Three wrist joints of a robot arm each need a ring that joins bearing, torque sensor and driven link, 600 a year; heights run from the seam between the links, and a fixed flange lies at −5. The link slides over it with a 106 mm bore up to 15 and a 103 mm sealing bore beyond, and is held at height 6 by a 4 mm pin at 45° and eight radial M4 screws at 40° steps from it; a lip seal runs on the ring at −2. The 80 mm outer race of the main bearing lies from 30 to 43 and must be clamped from behind, and the sensor's flat rim sits at 48 with eight M3 screws on an 88 mm circle, a dowel at 0° and an 80 mm spigot. A fixed 5 mm pin at 48.6 mm radius, its tip at 2, must stop the ring at ±173° against 70 Nm.

The bearing is pressed in from behind against a lip with a 74 mm bore, and an M82 × 1 thread behind it takes a ring nut. Tilting loads thus go from link to bearing without touching the sensor, whose rim lies on the front face.

The outside is stepped. A 105.92 mm skirt guides the link and gives the lip seal its track. The O-ring sits on a smaller 102.84 mm land, so it passes the link's screw holes untouched and is squeezed only in the sealing bore.

For the stop, a track 5.5 mm wide and 6.5 mm deep is milled into the back. It leaves a block about 6.9 mm long. The pin hits it with 70 / 0.0486 = 1.4 kN, or about 38 MPa of shear over the block's root.

7075-T6 suits the many threads in thin walls. Turning from tube saves boring out the middle.

The part in CadQuery (millimetres):

```python
"""Output ring 20."""

import math
import cadquery as cq

RING_Z = 1.5
RING_W = 9
RADIAL_Z = RING_Z + RING_W / 2
PILOT_L = 15
PILOT_PLAY = 0.08
LIP_PLAY = 0.16
INDEX_PIN = (4, 8)
FLANGE_Z = -5
RACE_GRIP = 0.015
CROSS_W, CROSS_LIP, CLAMP_T = 13, 3.3, 4
RACE_NUT_T = 5
SENSOR_DOWEL = (2.5, 10)
DOWEL_SUNK = 4
SPOKE_T = 7
STOP_REACH = 6
STOP_PLAY = 0.5
TRACK_R = 2
STOP_TOP = FLANGE_Z + 1 + STOP_REACH
PITCH = {3: 0.5}

travel = 173  # each way from the middle to the stop
d = 118  # of the links at the seam
lip_bore = 103
radial_screws = 8
index = 45  # angle of the pin among them, where the housing's neck would hide a screw
gear_w, gear_l = 7.5, 21.5  # circular spline's width, the cup's length beyond the circular spline
gear_z = -4
cross_bore = 50
rim_d = 96
rim_screw = (3, 88, 8)  # thread, pitch circle, count
ring_bore = 88
stop_d, stop_r = 5, 48.6  # diameter of the pin, its radius from the axis

pilot_d = d - 12
cross_d = cross_bore + 30
cup_z = gear_z + gear_w + gear_l
cross_z = cup_z + RACE_NUT_T
clamp_z = cross_z + CROSS_W
web_z = clamp_z + CLAMP_T + 1
race_thread, rim_screw_l = cross_d + 2, 8 + 2 * rim_screw[0]


def chamfered(profile):
    """(radius, z) corners of a profile of (diameter, z) or (diameter, z, chamfer)."""
    points = [cq.Vector(p[0] / 2, p[1]) for p in profile]
    result = []
    for k, (corner, given) in enumerate(zip(points, profile)):
        neighbours = (points[k - 1], points[(k + 1) % len(points)])
        result += [corner + (n - corner).normalized() * given[2] for n in neighbours] if len(given) > 2 else [corner]
    return [(p.x, p.y) for p in result]


def revolved(profile):
    return cq.Workplane("XZ").polyline(chamfered(profile)).close().revolve(360, (0, 0, 0), (0, 1, 0))


def blind_hole(d, depth, kind):
    """Cutter for a tapped or reamed blind hole, down from the origin, with the drill's point below it."""
    drill_d, drill_depth = (d - PITCH[d], depth + 2 * PITCH[d]) if kind == "tap" else (d - 0.2, depth + 0.8)
    point_z = -drill_depth - drill_d / 2 / math.tan(math.radians(70))
    return revolved([(0, 0.5), (d, 0.5), (d, -depth), (drill_d, -depth), (drill_d, -drill_depth), (0, point_z)])


def sector(inner, outer, angle):
    """Part of a ring between two radii, so many degrees each way from x, with its corners rounded."""
    c, s = math.cos(math.radians(angle)), math.sin(math.radians(angle))
    return (
        cq.Sketch()
        .arc((0, 0), inner, -angle, 2 * angle)
        .segment((inner * c, inner * s), (outer * c, outer * s))
        .arc((0, 0), outer, -angle, 2 * angle)
        .segment((outer * c, -outer * s), (inner * c, -inner * s))
        .assemble()
        .vertices()
        .fillet(TRACK_R)
    )


O_RING_SUNK = 1.2
PILOT_RING_Z = PILOT_L + 3

# Diameter, start and end of the groove between the race nut's thread and the bearing's seat
relief, thread_z, seat_z = race_thread + 0.4, cross_z - 0.5, cross_z + 1.5
groove, low, high = lip_bore - 2 * O_RING_SUNK, PILOT_RING_Z - 1, PILOT_RING_Z + 1

# The crossed roller bearing's outer race is pressed in from behind against a lip, and the race nut clamps it there.
# The front face is the sensor's seat; the skirt is the seal's track and the driven link's pilot, with the O-ring on a smaller step.
pilot, land, seat = pilot_d - PILOT_PLAY, lip_bore - LIP_PLAY, cross_d - RACE_GRIP
lip, lip_z = cross_d - 6, clamp_z + CROSS_LIP
part = revolved([
    (pilot, FLANGE_Z + 1, 0.5), (pilot, PILOT_L, 0.3), (land, PILOT_L), (land, low), (groove, low), (groove, high), (land, high),
    (land, high + 1.5), (rim_d, high + 4), (rim_d, web_z, 0.3), (cross_d, web_z, 0.3), (cross_d, lip_z),
    (lip, lip_z), (lip, clamp_z), (seat, clamp_z), (seat, seat_z, 0.3), (relief, seat_z), (relief, thread_z), (race_thread, thread_z),
    (race_thread, cup_z), (ring_bore, cup_z), (ring_bore, FLANGE_Z + 1, 0.3),
])

# Track that the stop runs in
side = (stop_d + STOP_PLAY) / 2
track = sector(stop_r - side, stop_r + side, travel + math.degrees(stop_d / 2 / stop_r))
part = part.cut(
    cq.Workplane("XY", origin=(0, 0, STOP_TOP + STOP_PLAY)).placeSketch(track).extrude(-(STOP_REACH + 1))
)

# Those for the sensor's screws and dowel
thread, pcd, count = rim_screw
screw_hole = blind_hole(thread, rim_screw_l - SPOKE_T + 1.2, "tap").translate((pcd / 2, 0, web_z))
for k in range(count):
    part = part.cut(screw_hole.rotate((0, 0, 0), (0, 0, 1), (k + 0.5) * 360 / count))
part = part.cut(blind_hole(SENSOR_DOWEL[0], DOWEL_SUNK, "ream").translate((pcd / 2, 0, web_z)))

# Round the seam: the index pin, and then the radial screws, all of one diameter
wall = (pilot_d - ring_bore) / 2 + 0.5
radial_hole = (
    cq.Workplane("YZ", origin=(pilot_d / 2 - wall, 0, RADIAL_Z)).circle(INDEX_PIN[0] / 2).extrude(wall + 0.5)
)
for k in range(radial_screws + 1):
    part = part.cut(radial_hole.rotate((0, 0, 0), (0, 0, 1), index + 360 * k / (radial_screws + 1)))

result = part
```
